- Spreads one pole of a drone's battery to four motor plugs and two smaller supplies. The same piece, turned half round in its plane about the datum, serves the other pole.
- Datum: midway between the battery's two studs, 12 mm round and tapped M6 for a screw, which stand at x = ±15, y = 0. This bar takes the stud at x = 15.
- Motor plugs: one M4 screw each at x = ±54 and ±78, y = 18.
- Supplies: one M4 screw each at x = ±24, y = 18.
- Carried on two insulators with M4 threads at x = ±35, y = 18. Behind it is a metal plate, 12 mm away.
- Current: 196 A in hover, shared evenly by the plugs; 350 A in all for 3 seconds, of which any one plug may take up to 162 A. The two plugs on one side feed the two motors on that side of the drone. 68.4 V.
- Closed housing, damp air, 0 to 40 °C outside.
- 400 a year.

The plugs lie in one line and the stud 18 mm below it, so a flat bar with a tab does the job without a bend. I laser-cut it from 4 mm copper, then tap and tin it. The tin keeps the contact faces sound in damp air.

The bar is 176 by 16 mm. The tab is 24 mm wide and carries everything: 196 A / 96 mm² = 2.0 A/mm² in hover just above the stud. From there the current splits both ways. The tightest place is the insulator's 4.5 mm hole, with 46 mm² left: 98 A gives 2.1 A/mm² in hover. In a hard roll both plugs on one side may peak together: 2 × 162 = 324 A gives 7.0 A/mm², which warms the copper there by less than 1 °C in the 3 seconds.

Six M4 threads go straight into the bar, so plugs and supplies need no nuts behind it, where the plate is close. The insulator holes and the stud's hole are plain.

Turned half round, the second bar clears the first by 3 mm at the tabs. That is enough for 68 V in a clean, closed housing, but no loose washer may be left there.

The model, in build123d:

```python
"""Bus bar."""

from collections import namedtuple
from math import radians, tan
from build123d import *

BOTH = (1, -1)
Z = Vector(0, 0, 1)
CUT = Mode.SUBTRACT
SIDE_VIEW = Plane.XZ  # sketches in x and z; its normal is -y
Bore = namedtuple("Bore", "at along d depth kind", defaults=["plain"])
PITCH = {3: 0.5, 4: 0.7, 5: 0.8, 6: 1.0, 8: 1.25}
CORE = {3: 2.5, 4: 3.3, 5: 4.2, 6: 5.0, 8: 6.8}
CLEAR = {3: 3.4, 4: 4.5, 5: 5.5, 6: 6.6, 8: 9.0}
TAP_RUN_OUT, REAM_RUN_OUT = 3, 1  # drilled beyond a blind thread, in pitches, and beyond a blind reamed hole
LEAD_IN = 0.5
STUD_Y = 15
BUS_RISE = 18
BUS_SIZE = (176, 16, 4)
INSULATOR_Y = 35
PLUG_Y = (78, -78, 54, -54)
FUSE_Y = 24


def outline(points):
    """A face through corners (x, y) or (x, y, radius)."""
    turn = sum(a[0] * b[1] - a[1] * b[0] for a, b in zip(points, [*points[1:], points[0]]))
    face = Face(Wire.make_polygon([p[:2] for p in (points if turn > 0 else points[::-1])]))
    for x, y, r in (p for p in points if len(p) > 2):
        face = face.fillet_2d(r, [face.vertices().sort_by_distance((x, y, 0))[0]])
    return face


def prism(face, start, end, plane=Plane.XY, mode=Mode.ADD, taper=0):
    """Extrudes a sketch from start to end along the plane's normal."""
    extrude(plane.offset(start) * face, abs(end - start), dir=plane.z_dir * (1 if end > start else -1), taper=taper, mode=mode)


def drill(holes):
    cutters = []
    for h in holes:
        mouth = Plane(Vector(h.at), z_dir=h.along)
        if h.kind == "blind tap":
            deep, r = h.depth + TAP_RUN_OUT * PITCH[h.d], CORE[h.d] / 2
            section = outline([(0, 0), (h.d / 2, 0), (h.d / 2, h.depth), (r, h.depth), (r, deep), (0, deep + r * tan(radians(31)))])
            cutters.append(mouth * Solid.revolve(SIDE_VIEW * section, 360, Axis.Z))
        elif h.kind == "blind ream":
            deep, r = h.depth + REAM_RUN_OUT, h.d / 2
            section = outline([(0, 0), (r + LEAD_IN, 0), (r, LEAD_IN), (r, h.depth), (r - 0.1, h.depth), (r - 0.1, deep), (0, deep + r * tan(radians(20)))])
            cutters.append(mouth * Solid.revolve(SIDE_VIEW * section, 360, Axis.Z))
        elif h.kind == "blind":
            section = outline([(0, 0), (h.d / 2, 0), (h.d / 2, h.depth), (0, h.depth + h.d / 2 * tan(radians(31)))])
            cutters.append(mouth * Solid.revolve(SIDE_VIEW * section, 360, Axis.Z))
        elif h.kind == "ream":
            r = h.d / 2
            section = outline([(0, 0), (r + LEAD_IN, 0), (r, LEAD_IN), (r, h.depth - LEAD_IN), (r + LEAD_IN, h.depth), (0, h.depth)])
            cutters.append(mouth * Solid.revolve(SIDE_VIEW * section, 360, Axis.Z))
        else:
            cutters.append(Solid.make_cylinder(h.d / 2, h.depth, mouth))
    if cutters:
        add(cutters, mode=CUT)


BUS_TAPS = [Bore((y, BUS_RISE, BUS_SIZE[2]), -Z, 4, BUS_SIZE[2], "tap") for y in (*PLUG_Y, FUSE_Y, -FUSE_Y)]


def bus_bar_section():
    """The plus bar; turned half round about the point between the battery studs it is the minus bar."""
    half, low, high = BUS_SIZE[0] / 2, BUS_RISE - BUS_SIZE[1] / 2, BUS_RISE + BUS_SIZE[1] / 2
    with BuildSketch() as section:
        add(outline([(-half, low, 2), (STUD_Y - 12, low, 2), (STUD_Y - 12, -7, 3), (STUD_Y + 12, -7, 3), (STUD_Y + 12, low, 2), (half, low, 2), (half, high, 2), (-half, high, 2)]))
        with Locations((STUD_Y, 0)):
            Circle(CLEAR[6] / 2, mode=CUT)
        with Locations(*((s * INSULATOR_Y, BUS_RISE) for s in BOTH)):
            Circle(CLEAR[4] / 2, mode=CUT)
    return section.sketch


with BuildPart() as bar:
    prism(bus_bar_section(), 0, BUS_SIZE[2])
    drill(BUS_TAPS)

result = bar.part
```
